The nose of a tipping rod arm needs a weight that the angler screws in and out to balance different reels. It sits on the end of an M5 stud, which is locked into it for good and turns with it. Stud and weight together should trim about 0.05 N m over 71 mm of travel. The stud weighs 12 g, so the weight itself should be 50 to 65 g. When the arm is folded, the stud's axis lies 12.1 mm in front of a flat post, and the weight must clear it. On its way there the weight sweeps across the domed head of the post's hinge bolt, 20 mm across and 4.5 mm high, whose middle passes the stud's axis 53 mm beyond the arm's nose. The weight's near end travels from 1 to 72 mm beyond the nose. Along the axis there is room for 40 mm. It is turned with gloved fingers and gets knocked, in wet and frost. One for each stand, 150 a year.

The folded post limits the radius to less than 12.1 mm. At 22 mm diameter the weight clears its face by 1.1 mm, but not the hinge bolt's head, 4.5 mm high: with the flat end 25 to 54 mm from the nose, the weight strikes the head by up to 3.4 mm and the arm won't fold. A slimmer weight is no cure: to pass the head its radius must stay under 7.6 mm, and 14 mm across and 40 mm long it comes to 46 g in steel, or a bare 50 g in brass before any edge is rounded. So the post's designer is asked to sink the head 5 mm into the post, in a recess 22 mm across, with the seat of the bolt's square neck as much deeper. The head then lies 0.5 mm below the face, and the weight clears the post by 1.1 mm wherever it stands on its travel. With a post that lacks the recess, the angler must screw the weight in to within 20 mm of the nose before folding, where it passes the head with over 2 mm to spare, and the stand's instructions must say so. To reach the mass within 22 mm of diameter and 40 mm of length calls for a dense metal, and free-cutting steel is cheap and turns quickly.

The shape is an egg 30 mm long, widest 14 mm from its flat end. Apart from the flat end it has no edge to chip or to catch line, and the swell gives gloved fingers a hold. Its volume of about 7.2 cm³ makes 57 g. With the stud that is 69 g, and 0.069 x 9.81 x 0.071 = 0.048 N m of trim.

The flat end is 9 mm across and leaves 2 mm of wall round the M5 thread. The thread is 12 mm deep in a 15 mm hole, more than twice the stud's diameter, so there is plenty of length for thread locker. The whole egg is turned on the bar and parted off, then tapped in a jig. Paint keeps off rust, with the thread left bare.

The model, in CadQuery:

```python
"""Balance weight."""

import cadquery as cq

TAP_DRILL = {3: 2.5, 4: 3.3, 5: 4.2}
STUD_D = 5
WEIGHT_L, WEIGHT_D, WEIGHT_FACE_D, WEIGHT_WIDEST = 30, 22, 9, 14  # clears the folded post by 1.1, with the hinge bolt's head sunk in it
WEIGHT_TAPPED = 12
WEIGHT_DRILL = 15


def weight_profile():
    """Half an egg: a flank arc from the flat end, running into a round nose. Gives where they meet."""
    sag = WEIGHT_D / 2 - WEIGHT_FACE_D / 2
    flank = (WEIGHT_WIDEST**2 + sag**2) / (2 * sag)
    centre, nose = cq.Vector(WEIGHT_D / 2 - flank, WEIGHT_WIDEST), WEIGHT_L - WEIGHT_WIDEST
    nose_r = (flank**2 - centre.x**2 - nose**2) / (2 * (flank - nose))
    joint = centre + (cq.Vector(0, WEIGHT_L - nose_r) - centre).normalized() * flank
    return joint.x, joint.y


joint = weight_profile()
weight = (
    cq.Workplane("XZ")
    .lineTo(WEIGHT_FACE_D / 2, 0)
    .threePointArc((WEIGHT_D / 2, WEIGHT_WIDEST), joint)
    .tangentArcPoint((0, WEIGHT_L), relative=False)
    .close()
    .revolve(360, (0, 0), (0, 1))
    .faces("<Z").workplane().hole(STUD_D, WEIGHT_TAPPED)  # M5
    .faces("<Z").workplane().hole(TAP_DRILL[STUD_D], WEIGHT_DRILL)
)

result = weight
```
